Cover the open top of the rear forearm, where a loop of motor leads and a drive lie. It must keep out weld spatter and come off for service.

Datum: the forearm's axis, x forward, z up. The cast forearm has a flat land on each side at y = ±41.5, from z = −38 to −17, with M4 threads at x = −93, 33 and 156, z = −26. Ahead, the casting rises to its full outline at x = 163.5; behind, a cover closes the tail at x = −101. Both are 86 mm wide and 40 mm high above the axis, with top corners rounded to 30 mm, and the hood should run flush with them. The leads reach z = 31.

The forearm swings fast, so weight counts. 300 a year.

The side lands are 1.5 mm inside the neighbours' outline, and that settles the sheet: 1.5 mm 5052-H32, which is light, bends without cracking and takes paint.

It is one U-shaped piece, cut flat by laser and rolled over both shoulders to 30 mm outside, so that it carries on the outline ahead and behind. Inside, the top lies at z = 38.5, 7.5 mm above the leads. The sides run down to z = −37 and cover nearly the whole land, so spatter finds no open edge.

Length is 264 mm, from the tail cover to x = 163. The 0.5 mm left at the front lets the hood drop in without scraping the casting's paint.

Six 4.5 mm holes take M4 screws from the sides. With those out, the hood lifts straight off.

CAD program (FreeCAD, mm):

```python
"""Forearm hood."""

import FreeCAD as App
import Part
from FreeCAD import Vector

CLEAR = {3: 3.4, 4: 4.5, 5: 5.5, 6: 6.6, 8: 9, 10: 11, 12: 14}


def grid(xs, ys):
    return [(x, y) for x in xs for y in ys]


HOOD_BACK, HOOD_FRONT, HOOD_HALF, HOOD_TOP, HOOD_HEM, HOOD_ROUND, HOOD_SHEET = -101, 163, 43, 40, -37, 30, 1.5
HOOD_SCREWS = grid((-93, 33, 156), [-26])

blocks = []
for inset in (0, HOOD_SHEET):
    half, top, r = HOOD_HALF - inset, HOOD_TOP - inset, HOOD_ROUND - inset
    block = Part.makeBox(HOOD_FRONT - HOOD_BACK, 2 * half, top - HOOD_HEM, Vector(HOOD_BACK, -half, HOOD_HEM))
    # the two long top edges
    edges = [e for e in block.Edges
             if abs(e.CenterOfMass.z - top) < 1e-4 and abs(abs(e.CenterOfMass.y) - half) < 1e-4]
    blocks.append(block.makeFillet(r, edges))
outer, inner = blocks
part = outer.cut(inner)

for x, z in HOOD_SCREWS:
    part = part.cut(Part.makeCylinder(CLEAR[4] / 2, 3 * HOOD_HALF, Vector(x, -1.5 * HOOD_HALF, z), Vector(0, 1, 0)))

result = part
Part.show(result)
```
